Inside a control cabinet, a mounting plate full of switchgear stands off the rear wall on four studs. One of these parts sits on each stud and sets the distance.

- Stud: M8, 35 mm long, measured from the outside of the 2 mm rear wall.
- The mounting plate is 3 mm thick, and its lock nut needs 9.2 mm of stud.
- Behind the plate, the heads of the cabinet's fixing screws stand 12 mm off the wall's inner face and must not touch it.
- Plate and switchgear weigh about 45 kg.
- The nut may clamp with 16 kN.
- Dry, with some condensation.
- 240 a year.

Two limits frame the length. It must exceed the 12 mm of the screw heads, and the stud allows at most 35 - 2 - 3 - 9.2 = 20.8 mm. I choose 19 mm: 7 mm stays free over the heads, and the stud still shows 1.8 mm beyond its nut.

The diameter is 20 mm with a 9 mm hole, which slips over the M8 stud. That leaves 250 mm² to carry the clamp force, so 16 kN gives 64 N/mm², well within S235. The broad ring also spreads the load on the 2 mm wall.

It is sawn from round bar, drilled through and zinc-plated against condensation. Both ends are the same, so it can't be fitted the wrong way round.

The model, in CadQuery:

```python
"""Plate spacer."""

import cadquery as cq

SPACER_D = 20
SPACER_L = 19
CLEARANCE = {3: 3.4, 4: 4.5, 5: 5.5, 6: 6.6, 8: 9, 10: 11, 12: 13.5, 16: 17.5, 20: 22}
PLATE_STUD_D = 8


def make_plate_spacer():
    return (
        cq.Workplane("XY")
        .circle(SPACER_D / 2)
        .circle(CLEARANCE[PLATE_STUD_D] / 2)
        .extrude(SPACER_L)
    )


result = make_plate_spacer()
```
